- Job: the body of a robot vacuum cleaner's floating head. It roofs two rollers, joins the plates that carry them and leads the dirt up.
- Datum: x right and y forward from the robot's middle, z from the floor.
- Rollers: 30 mm over their vanes, axes at z 15.3, y -2 and -33.5.
- End plates at x -93.6 and 83, each with three 2.2 mm screws at (y, z) (17.2, 13), (-52.7, 13), (-17.75, 24).
- Duct on top at z 33.1: passage x -56 to 56, y -29 to -6.7; screws at x ±62.5, y -17.75.
- Two latches hook over ledges at x ±45, top z 16, rear face y -52.9.
- A lifting spring, 1.2 N, hooks on at (72, -17.75), z 27.
- A guard's lips come up to z 7.9 below the front and rear walls.
- Load: 33 N when the head runs into a sill.
- Grit and hair; 500,000 a year.

Suction is lost wherever air can slip round the rollers, so the deck is two arches that follow them closely. Their radius is 16 mm, 1 mm outside the vanes, and the walls are 1.8 mm thick. The sides come down to z 8, just above the guard's lips.

I choose PC-ABS because grit strikes the arches and the head is driven into sills. Moulding gives both arches in one core, so their spacing can't drift; that of the rollers is set by the end plates.

Over the middle the arches open into a throat 112 mm wide and 22 mm long, with a flat-topped frame round it for the duct. Blocks at each end take the plates' screws 6 mm deep, and two slides form those holes.

The latch ledges are solid blocks on the rear wall. For the spring, a small block has two slots with a 1.6 mm bar between them, so the hook needs no extra piece.

CAD program (FreeCAD, mm):

```python
"""Deck."""

import FreeCAD as App
import Part
from FreeCAD import Vector
import math

SIDES = (1, -1)  # right, left
FAR = 200  # beyond every piece


def pairs(*points):
    """Each point and its mirror image on the left."""
    return [(side * x, y) for x, y in points for side in SIDES]


draft = 0.6
lean = math.tan(math.radians(draft))
wall = 2
thin_wall = 1.8
lead_in = 0.3  # chamfer at the mouth of a screw hole
small_screw = 2.2
small_boss = 4.8
roller_z = 15.3
roller_pitch = 31.5
roller_y = (-2, -2 - roller_pitch)
valley_y = sum(roller_y) / 2
vane_r = 15
arch_r, deck_foot_z = vane_r + 1, 8
deck_top = roller_z + arch_r + thin_wall
deck_x = (-93.6, 83)
plate_screws = [(17.2, 13), (-52.7, 13), (valley_y, 24)]
deck_spring_x, deck_eye_z, eye_bar = 72, 27, 1.6
duct_x = 58
throat_y = (-29, -6.7)
duct_screws = pairs((62.5, valley_y))
latch_x = 45
latch_z = 16


def prism(x0, x1, y0, y1, z0, z1):
    """A rectangle extruded from z0 to z1. It narrows on its way by the draft."""
    ends = []
    for z, inset in ((z0, 0), (z1, abs(z1 - z0) * lean)):
        a, b, c, d = x0 + inset, x1 - inset, y0 + inset, y1 - inset
        ends.append(Part.makePolygon([
            Vector(a, c, z), Vector(b, c, z), Vector(b, d, z), Vector(a, d, z), Vector(a, c, z),
        ]))
    return Part.makeLoft(ends, True, True)


def patch(centre, size, z0, z1):
    """A prism on a rectangle about a centre."""
    half_x, half_y = size[0] / 2, size[1] / 2
    return prism(centre[0] - half_x, centre[0] + half_x, centre[1] - half_y, centre[1] + half_y, z0, z1)


def boss(d, z0, z1, at):
    """A round boss of diameter d at z0, which narrows toward z1 by the draft."""
    length = z1 - z0
    return Part.makeCone(d / 2, d / 2 - length * lean, length, Vector(*at, z0))


def pilot(screw, mouth, way, depth):
    """Cored hole for a thread-forming screw, from its chamfered mouth."""
    r = 0.4 * screw
    chamfer = Part.makeCone(r + lead_in, r, lead_in, mouth, way)
    core = Part.makeCone(r, r - depth * lean, depth - lead_in, mouth + way * lead_in, way)
    return chamfer.fuse(core)


def arches(r, z0):
    """The section over both rollers, with drafted sides down to z0, along the whole deck."""
    front, rear, spread = roller_y[0] + r, roller_y[1] - r, (roller_z - z0) * lean
    x = deck_x[0]
    front_foot = Vector(x, front + spread, z0)
    front_spring = Vector(x, front, roller_z)
    front_crown = Vector(x, roller_y[0], roller_z + r)
    valley = Vector(x, valley_y, roller_z + math.sqrt(r**2 - (roller_pitch / 2) ** 2))
    rear_crown = Vector(x, roller_y[1], roller_z + r)
    rear_spring = Vector(x, rear, roller_z)
    rear_foot = Vector(x, rear - spread, z0)
    section = Part.Wire([
        Part.LineSegment(front_foot, front_spring).toShape(),
        Part.Arc(front_spring, front_crown, valley).toShape(),
        Part.Arc(valley, rear_crown, rear_spring).toShape(),
        Part.LineSegment(rear_spring, rear_foot).toShape(),
        Part.LineSegment(rear_foot, front_foot).toShape(),
    ])
    return Part.Face(section).extrude(Vector(deck_x[1] - deck_x[0], 0, 0))


def spring_eye(z0, z1):
    """Two slots, round whose bar the deck spring's hook goes."""
    return [patch((deck_spring_x, valley_y + side * 1.7), (2.4, 1.8), z0, z1) for side in SIDES]


latch_ledge_y = roller_y[1] - arch_r - 3.4

left, right = deck_x
rear_wall = roller_y[1] - arch_r

deck = arches(arch_r + thin_wall, deck_foot_z)
pieces = []
for y, z in plate_screws:
    for x in deck_x:
        pieces.append(patch((x, y), (15, 6), max(deck_foot_z, z - 6), z + 3))
pieces.append(prism(-duct_x, duct_x, throat_y[0] - wall, throat_y[1] + wall, roller_z, deck_top))
for at in duct_screws:
    pieces.append(boss(small_boss + 0.2, roller_z, deck_top, at))
pieces.append(patch((deck_spring_x, valley_y), (7, 9), roller_z, deck_eye_z))
for side in SIDES:
    x = side * latch_x
    pieces.append(prism(x - 6, x + 6, latch_ledge_y, rear_wall - 1, deck_foot_z, latch_z))
deck = deck.multiFuse(pieces).removeSplitter()

cuts = [
    arches(arch_r, 0),
    Part.makeBox(right - left, 8, 21, Vector(left, valley_y - 4, 0)),
]
for x, side in ((left, -1), (right, 1)):
    cuts.append(Part.makeBox(20, 2 * FAR, FAR, Vector(min(x, x + side * 20), -FAR, 0)))
    for y, z in plate_screws:
        cuts.append(pilot(small_screw, Vector(x, y, z), Vector(-side, 0, 0), 6))
cuts.append(prism(thin_wall - duct_x, duct_x - thin_wall, *throat_y, deck_top, roller_z))
for x, y in duct_screws:
    cuts.append(pilot(small_screw, Vector(x, y, deck_top), Vector(0, 0, -1), 5.5))
cuts.extend(spring_eye(deck_eye_z, deck_eye_z - eye_bar))
cuts.append(patch((deck_spring_x, valley_y), (2.6, 5.4), roller_z, deck_eye_z - eye_bar))  # the hook passes under the bar
for tool in cuts:
    deck = deck.cut(tool)

result = deck.removeSplitter()
Part.show(result)
```
